- The stiff hub inside a soft skateboard wheel; it holds the bearings and carries the tyre.
- Datum: the hub's middle, on the axle.
- Two bearings, 8 x 22 x 7 mm, pressed in from either side with their inner faces 10 mm apart. A 12 mm spacer lies between them.
- The nut's clamping force runs through inner rings and spacer and must not load the balls.
- The tyre is soft polyurethane, cast and cured round the hub, 70 mm across and 52 mm wide. It must not slip round or slide off.
- The truck's arm, 16 mm across, ends 12.8 mm from the datum.
- 1500 N on the wheel in a landing.
- Damp storage and 40 °C; the bearings must stay tight.
- Quantity: 40,000 a year.

Damp heat decides the material. Plain nylon swells and lets a bearing go, so this is PA6 with 30 % glass, injection moulded, with the mould's pins forming both seats to size.

The seats are 21.9 mm across and 7 mm deep, 0.1 mm tight on the bearing. Between them stands a shoulder exactly as long as the 10 mm spacer. It locates the outer rings while the nut clamps only the inner ones. Its 19.5 mm bore clears the spacer.

The hub is 27 mm across and 24 mm long, which leaves 0.8 mm to the truck's arm and about 2.4 mm of wall round each bearing. A 2.5 mm rib, 42 mm across, stops the tyre sliding off, and eight 3.5 mm holes let the urethane through so that it cannot turn. One degree of draft runs from the middle to each end, and small chamfers lead the bearings in.

The press fit pulls on the weld line opposite the gate; first samples should be checked there, and for grip after warm, damp storage.

The model, in OpenSCAD:

```openscad
// Wheel core. Two seats for 608 bearings, moulded to size, with a shoulder as long as the spacer; a pierced rib keys the urethane.

$fn = 96;
eps = 0.01;

mould_draft = 1;
bearing_d = 22;
bearing_width = 7;
spacer_length = 10;
core_d = 27;
core_bore = 19.5;
bearing_grip = 0.1;
core_chamfer = 0.4;
rib_d = 42;
rib_thick = 2.5;
key_d = 3.5;
key_circle = 35;
key_count = 8;
core_length = spacer_length + 2 * bearing_width;

draft_slope = tan(mould_draft);
seat_r = (bearing_d - bearing_grip) / 2;
half_length = core_length / 2;
shoulder = spacer_length / 2;
rib_fillet = rib_thick / 3;

module both_halves() {
    children();
    mirror([0, 1]) children();
}

// Half of the core, drafted away from the parting plane at the middle
module core_half() {
    polygon([
        [0, 0],
        [core_d / 2, 0],
        [core_d / 2 - half_length * draft_slope, half_length],
        [0, half_length]
    ]);
}

// Half of the bore, with the bearing seat and its lead-in chamfer
module bore_half() {
    polygon([
        [-eps, 0],
        [core_bore / 2, 0],
        [core_bore / 2 + shoulder * draft_slope, shoulder],
        [seat_r, shoulder],
        [seat_r, half_length - core_chamfer],
        [seat_r + core_chamfer, half_length],
        [seat_r + core_chamfer, half_length + eps],
        [-eps, half_length + eps]
    ]);
}

module rib_section() {
    translate([0, -rib_thick / 2]) square([rib_d / 2, rib_thick]);
}

module wheel_section() {
    difference() {
        // Fillets where the rib meets the core
        offset(r = -rib_fillet) offset(delta = rib_fillet) {
            both_halves() core_half();
            rib_section();
        }
        both_halves() bore_half();
    }
}

module keys() {
    for (i = [0 : key_count - 1])
        rotate([0, 0, i * 360 / key_count])
            translate([key_circle / 2, 0, 0])
                cylinder(d = key_d, h = rib_thick + 2 * eps, center = true);
}

difference() {
    rotate_extrude() wheel_section();
    keys();
}
```
